- Three push keys and two lamp windows on the back of a powered hand; it must also keep water off the switches below.
- Datum: the circuit board's outer face, and the middle key's centre.
- Switches: three, 11 mm apart in a row across the hand, tops 2.1 mm above the board.
- Lamps: two, 6 mm from that row toward the fingers, 5.5 mm either side of the middle key.
- Hard shell: an inner seat 4.3 mm above the board, outer face at about 7.5 mm. Its holes are 7.6 mm for the keys and 2.2 mm for the lamps.
- The board is clear of parts for 13.4 mm along the hand and 32.8 mm across it, round keys and lamps. The middle of this field lies 1.7 mm toward the fingers and 0.4 mm toward the thumb from the middle key's centre.
- Finger pressure only; rain, soap and sweat.
- Quantity: 300 a year.

Keys, light guides and seal can be one piece if the material is soft and lets light through. Translucent silicone is both, and a plain two-part mould forms it.

A 1 mm sheet, 14 x 35 mm, lies against the shell's seat. The keys are 7 mm across, which leaves 0.3 mm round them in the shell, and stand 8.3 mm above the board, so a finger finds them. Under each key a 2.5 mm stud ends 0.35 mm above its switch; pressure from the shell alone does not work it. Two 2 mm posts carry the lamps' light into the shell.

A rim with a 0.8 mm wall runs round all keys and lamps. It is 0.3 mm longer than its room, so closing the shell presses it on the board and seals the field without glue.

The model, in CadQuery:

```python
"""Keypad.

The board's outer face lies at z = -20.5 (MOUNT_FLOOR), and the middle key's centre at x = -75, y = 4.
-Z points out of the back of the hand, -X toward the fingers and +Y toward the thumb.
"""

import cadquery as cq

MOUNT_FLOOR = -20.5
KEY_X, KEY_YS, KEY_D, KEY_GAP, LAMP_X, LAMP_YS, LAMP_D = -75, (-7, 4, 15), 7, 0.35, -81, (-1.5, 9.5), 2
KEYPAD, KEYPAD_Z, KEY_TOP, SWITCH_H = (-77, 4, 14, 35), (-24.8, -23.8), -28.8, 2.1
KEY_RIM, KEY_RIM_T = ((-76.7, 4.4), 12.8, 32.2, 1.4), 0.8  # seals keys and lamps against the board


def oblong(z, centre, length, width, radius, height):
    return (
        cq.Workplane("XY", origin=(*centre, z))
        .rect(length, width)
        .extrude(height)
        .edges("|Z")
        .fillet(radius)
    )


def rods(x, ys, z, diameter, length):
    return (
        cq.Workplane("XY", origin=(0, 0, z))
        .pushPoints([(x, y) for y in ys])
        .circle(diameter / 2)
        .extrude(length)
    )


plate = oblong(KEYPAD_Z[0], KEYPAD[:2], *KEYPAD[2:], 3, KEYPAD_Z[1] - KEYPAD_Z[0])
keys = rods(KEY_X, KEY_YS, KEY_TOP, KEY_D, KEYPAD_Z[0] - KEY_TOP).faces("<Z").edges().fillet(0.8)
plungers = rods(KEY_X, KEY_YS, KEYPAD_Z[1], 2.5, MOUNT_FLOOR - SWITCH_H - KEY_GAP - KEYPAD_Z[1])
lamps = rods(LAMP_X, LAMP_YS, KEY_TOP + 1, LAMP_D, KEYPAD_Z[0] - KEY_TOP - 1)

rim_centre, rim_length, rim_width, rim_radius = KEY_RIM
rim_height = MOUNT_FLOOR - KEYPAD_Z[1] + 0.3
rim = oblong(KEYPAD_Z[1], rim_centre, rim_length, rim_width, rim_radius, rim_height).cut(
    oblong(
        KEYPAD_Z[1],
        rim_centre,
        rim_length - 2 * KEY_RIM_T,
        rim_width - 2 * KEY_RIM_T,
        rim_radius - KEY_RIM_T,
        rim_height,
    )
)

result = plate.union(keys).union(plungers).union(lamps).union(rim)
```
